This is the visible top of a round robot vacuum cleaner. Positions run from the robot's centre, x to the rear and y across; heights are above the floor.

- It lies inside a rim of 143.5 mm inner radius, whose top is at 80 mm.
- The front half of that rim belongs to a bumper. Its underside is at 77.5, and it slides 3 mm rearward over this part. Struck on a flank, it also moves about 2 mm across.
- Below is a flat deck at 71.8, with 2.5 mm through holes at (-80, ±85), (25, ±58) and (105, ±80). Screws 2.2 mm thick come up through them and end at 76.4. Ribs stand on the deck up to 75.8, within 122 mm of the centre and clear of the holes.
- A start button, 23 along x by 29 across with bowed sides, moves vertically at (-115.5, 0).
- Nothing may stand above 82.
- The surface behind the centre should carry a pattern of fine lines.
- 200,000 a year.

The bumper's rim decides the shape: it needs somewhere to go when it slides back. I sink a gutter to 74.1 mm round the front, 3.4 below the rim, and let it fade out between 97° and 125° from the nose, behind the bumper's ends.

ABS, injection moulded, suits a large visible face at this volume. The wall is 2.3 mm measured vertically, and the underside follows the top, so the gutter rests on the deck at 71.8. The radius of 143.2 leaves 0.3 to the rim, and the button's opening has the same gap all round.

Six posts, 4.6 across, reach down to the deck holes. Their 1.75 mm pilot holes are 5.2 deep, which takes the screws and leaves 1.4 mm of skin above them at the thinnest place.

The middle rises to 80. Its rear carries 51 grooves at 2.58 pitch, 0.7 deep, which leave 1.6 mm of wall.

The model, in CadQuery:

```python
"""Top cover."""

import math
import cadquery as cq

SIDES = (-1, 1)
WALL = 2.5
DRAFT = 0.55
PLAY = 0.3  # between mouldings that pass each other
TINY, SMALL, LARGE = 2, 2.2, 2.9  # thread-forming screws
PILOT = {TINY: 1.6, SMALL: 1.75, LARGE: 2.3}
TOP = 80
RIM_IN = 143.5
COVER_R = RIM_IN - PLAY
COVER_T = 2.3
FIELD_Z = 78.4
PLATEAU_FRONT, PLATEAU_HALF, PLATEAU_CORNER = -71, 61.5, 32
FLARE_X, FLARE_ANGLE, FLARE_R = 40, 47, 40
PLATEAU_SLOPE = ((15, FIELD_Z - 0.05), (8, 78.65), (3.5, 79.2), (0, TOP))  # out from the edge, height
CREST_R, GUTTER_Z = 129, 74.1
GUTTER_FADE = (97, 125)  # degrees from the nose
GROOVES, GROOVE_X, GROOVE_PITCH = 51, 11.8, 2.58
GROOVE_W, GROOVE_DEPTH = 1.7, 0.7
BUTTON_X = -115.5
BUTTON_SIZE = (23, 29)
DECK_TOP = GUTTER_Z - COVER_T
DECK_Z = DECK_TOP - WALL
COVER_BOSSES = ((-80, 85), (25, 58), (105, 80))


def sin(degrees):
    return math.sin(math.radians(degrees))


def cos(degrees):
    return math.cos(math.radians(degrees))


def tan(degrees):
    return math.tan(math.radians(degrees))


def both(*spots):
    """Each spot on the left, then on the right."""
    return [(x, side * y) for x, y in spots for side in SIDES]


def turned(*profile):
    """A solid of revolution about z through points (radius, height)."""
    return cq.Workplane("XZ").polyline(profile).close().revolve(360, (0, 0), (0, 1))


def boss(d, root, tip, taper=DRAFT):
    """A round post, d across at the tip."""
    return turned((0, root), (d / 2 + abs(tip - root) * tan(taper), root), (d / 2, tip), (0, tip))


def hole(d, mouth, end, lead=0.3):
    """The cutter for a hole with a lead-in at the mouth."""
    way = math.copysign(lead, end - mouth)
    return turned((0, mouth), (d / 2 + lead, mouth), (d / 2, mouth + way), (d / 2, end), (0, end))


def plateau_outline(out, z):
    """Edge of the raised middle, moved outward; it runs on past the rim."""
    half, front = PLATEAU_HALF + out, PLATEAU_FRONT - out
    knee_x = FLARE_X - out * tan(FLARE_ANGLE / 2)
    far = (200, half + (200 - knee_x) * tan(FLARE_ANGLE))
    corner, flare = PLATEAU_CORNER + out, FLARE_R - out
    start = knee_x - flare * tan(FLARE_ANGLE / 2)
    end = (start + flare * sin(FLARE_ANGLE), half + flare * (1 - cos(FLARE_ANGLE)))
    return (
        cq.Workplane("XY", origin=(0, 0, z))
        .moveTo(far[0], -far[1])
        .lineTo(*far)
        .lineTo(*end)
        .tangentArcPoint((start, half), relative=False)
        .lineTo(front + corner, half)
        .tangentArcPoint((front, half - corner), relative=False)
        .lineTo(front, corner - half)
        .tangentArcPoint((front + corner, -half), relative=False)
        .lineTo(start, -half)
        .tangentArcPoint((end[0], -end[1]), relative=False)
        .close()
        .val()
    )


def gutter():
    """The trough behind the bumper, which fades out toward the rear."""
    sections = []
    for angle in range(-126, 127, 7):
        t = min(max((abs(angle) - GUTTER_FADE[0]) / (GUTTER_FADE[1] - GUTTER_FADE[0]), 0), 1)
        depth = (FIELD_Z + 0.15 - GUTTER_Z) * (1 - t * t * (3 - 2 * t)) + 0.02
        top = FIELD_Z + 0.17
        turn = 180 + angle
        plane = cq.Plane((0, 0, 0), (cos(turn), sin(turn), 0), (sin(turn), -cos(turn), 0))
        sections.append(
            cq.Workplane(plane)
            .bezier([(CREST_R - 1, top), (CREST_R + 6, top), (CREST_R + 2, top - depth), (CREST_R + 7, top - depth),
                     (CREST_R + 11, top - depth), (RIM_IN + 4, top - depth)])
            .lineTo(RIM_IN + 4, top + 0.4)
            .lineTo(CREST_R - 1, top + 0.4)
            .close()
            .val()
        )
    return cq.Workplane(obj=cq.Solid.makeLoft(sections))


def cover_form():
    """The top surface, solid below."""
    plateau = cq.Solid.makeLoft([plateau_outline(out, z) for out, z in PLATEAU_SLOPE], True)
    return (
        cq.Workplane("XY", origin=(0, 0, 50))
        .circle(250)
        .extrude(FIELD_Z - 50)
        .cut(gutter())
        .union(cq.Workplane(obj=plateau))
    )


def plateau_half(x):
    """Half the plateau's width, along its flank."""
    start = FLARE_X - FLARE_R * tan(FLARE_ANGLE / 2)
    if x > start + FLARE_R * sin(FLARE_ANGLE):
        return PLATEAU_HALF + (x - FLARE_X) * tan(FLARE_ANGLE)
    return PLATEAU_HALF + FLARE_R - math.sqrt(FLARE_R ** 2 - max(x - start, 0) ** 2)


def groove(index):
    """One groove: straight at the front, concentric at the rim, running out at the plateau's edge."""
    x0 = GROOVE_X + index * GROOVE_PITCH
    bend = max(index, 0.01) / (GROOVES - 1) / (GROOVE_X + (GROOVES - 1) * GROOVE_PITCH)
    at = lambda s: (x0 - (1 - math.cos(s * bend)) / bend, math.sin(s * bend) / bend)
    length = next(s / 4 for s in range(800) if at(s / 4)[1] > plateau_half(at(s / 4)[0])) - 0.6
    sections = []
    for s, rise in ((-length, 1), (10 - length, 0), (length - 10, 0), (length, 1)):
        plane = cq.Plane(
            (*at(s), TOP + rise * (GROOVE_DEPTH + 0.02)),
            (math.cos(s * bend), math.sin(s * bend), 0),
            (math.sin(s * bend), -math.cos(s * bend), 0),
        )
        sections.append(
            cq.Workplane(plane)
            .polyline([(0, -GROOVE_DEPTH), (0.6 * GROOVE_W, 0.2 * GROOVE_DEPTH), (-0.6 * GROOVE_W, 0.2 * GROOVE_DEPTH)])
            .close()
            .val()
        )
    if index:
        centre = x0 - 1 / bend
        middle = cq.Solid.revolve(
            sections[1], [], math.degrees(2 * (length - 10) * bend), cq.Vector(centre, 0, 0), cq.Vector(centre, 0, 1)
        )
    else:
        middle = cq.Solid.makeLoft(sections[1:3], True)
    return middle.fuse(cq.Solid.makeLoft(sections[:2], True), cq.Solid.makeLoft(sections[2:], True))


def button_opening(more=0):
    """Four bowed sides with round corners."""
    a, b = (size / 2 + more for size in BUTTON_SIZE)
    return (
        cq.Workplane("XY", origin=(BUTTON_X, 0, DECK_Z))
        .moveTo(a - 1.7, 1.7 - b)
        .threePointArc((a, 0), (a - 1.7, b - 1.7))
        .threePointArc((0, b), (1.7 - a, b - 1.7))
        .threePointArc((-a, 0), (1.7 - a, 1.7 - b))
        .threePointArc((0, -b), (a - 1.7, 1.7 - b))
        .close()
        .extrude(TOP - DECK_Z)
        .edges("|Z")
        .fillet(6.5 + more)
    )


def make_top_cover():
    form = cover_form()
    cover = form.intersect(cq.Workplane("XY", origin=(0, 0, 55)).circle(COVER_R).extrude(TOP + 5 - 55))
    cover = cq.Workplane(obj=cover.val().cut(*[groove(index) for index in range(GROOVES)]))
    cover = cover.cut(form.translate((0, 0, -COVER_T)))
    cover = cover.cut(button_opening(PLAY))
    post = boss(4.6, FIELD_Z - 0.5, DECK_TOP)
    pilot = hole(PILOT[SMALL], DECK_TOP, DECK_TOP + 5.2)
    for x, y in both(*COVER_BOSSES):
        cover = cover.union(post.translate((x, y, 0))).cut(pilot.translate((x, y, 0)))
    return cover


result = make_top_cover()
```
